We need the ring that joins a plain 40 h7 shaft to a row of balls. The fitter slides it on by hand and locks it with one hexagon key, without machining the shaft.

Measured from the ball plane: nine 12 mm balls on a 59 mm circle, 0.03 mm radial play. A rubber lip, 50.1 mm free, rubs at 8.7 on both sides. Beyond it a pressed collar, bore 50.42 ±0.04, grips from 11.1 to 13, also on both sides; the front one is pushed on over the front end. The ring may reach 32 in front and 20 behind. In assembly it passes edgewise through a 77.2 mm mouth, and may be shifted 0.8 off centre.

The heaviest ball presses with 10 kN. Thrust is 3 kN, at 1,000 rpm, in greased but damp surroundings. Yearly need: 100,000.

The bore is ground to 40.01 mm so that it slides on. Locking goes in a front extension that ends 30.2 mm from the ball plane: two M8 x 1 holes, centred at 22.2 mm and 120 degrees apart, so that two screw points and the far side of the bore hold the shaft. The wall gives 5.1 mm of thread. At 5.3 kN a screw, friction holds about 2.4 kN; the points' bite must supply the rest of the 3 kN, to be tested.

I turn it from 100Cr6 tube, tap it soft, and induction harden only the raceway zone, out to 10 mm on each side of the ball plane, so that the lips too rub on hard steel. The holes begin 18 mm from the balls, so the threads stay soft and don't crack. The raceway radius is 6.24 mm, with 3.5 mm of steel beneath.

The land is ground to 50.5 mm for lips and collars. Beyond 13 mm in front it drops to 50.3, so that the smallest collar, 50.38, slips over to its place. Chamfers of 0.8 mm lead in shaft and collars.

The model, in build123d:

```python
"""Inner ring."""

from build123d import *

BORE_D, BORE_FIT = 40, 0.01  # the middle of +0.018/0: it slides on a 40 h7 shaft
LAND_D, END_D = 50.5, 50.3  # the long end is ground smaller, so that the slinger (the pressed collar) slips over it to its seat
LONG_END, SHORT_END, INNER_CHAMFER = 30.2, 19, 0.8
OUTER_WIDTH = 21
BALL_D = 12
PITCH_D = 59
RACE_R = 6.24
RADIAL_PLAY = 0.03
SLINGER_SHEET = 0.5
COLLAR_HEIGHT = 3
SCREW_D = 8
SCREW_FROM_END, SCREW_FIRST, SCREW_SPACING = 8, 226, 120
SEAT_HALF = OUTER_WIDTH / 2
BORE_R = (BORE_D + BORE_FIT) / 2
INNER_RACE_CENTRE = (PITCH_D - BALL_D) / 2 - RADIAL_PLAY / 4 + RACE_R
SLINGER_Z = SEAT_HALF - SLINGER_SHEET
LAND_END = SLINGER_Z + COLLAR_HEIGHT
SCREW_Z = LONG_END - SCREW_FROM_END
SCREW_ANGLES = (SCREW_FIRST, SCREW_FIRST + SCREW_SPACING)
ON_BASE = (Align.CENTER, Align.CENTER, Align.MIN)


def radial(angle, r, z):
    """A place on the ring whose z axis points away from the shaft."""
    return Rot(0, 0, angle) * Pos(r, 0, z) * Rot(0, 90, 0)


with BuildPart() as ring:
    with BuildSketch(Plane.XZ):
        Polygon((BORE_R, -SHORT_END), (LAND_D / 2, -SHORT_END), (LAND_D / 2, LAND_END), (END_D / 2, LAND_END),
                (END_D / 2, LONG_END), (BORE_R, LONG_END), align=None)
        rear, _, front = vertices().group_by(Axis.Y)
        chamfer(rear + front, INNER_CHAMFER)
        with Locations((INNER_RACE_CENTRE, 0)):
            Circle(RACE_R, mode=Mode.SUBTRACT)
    revolve()
    with Locations([radial(angle, 0, SCREW_Z) for angle in SCREW_ANGLES]):
        Cylinder(SCREW_D / 2, LAND_D, align=ON_BASE, mode=Mode.SUBTRACT)

result = ring.part
```
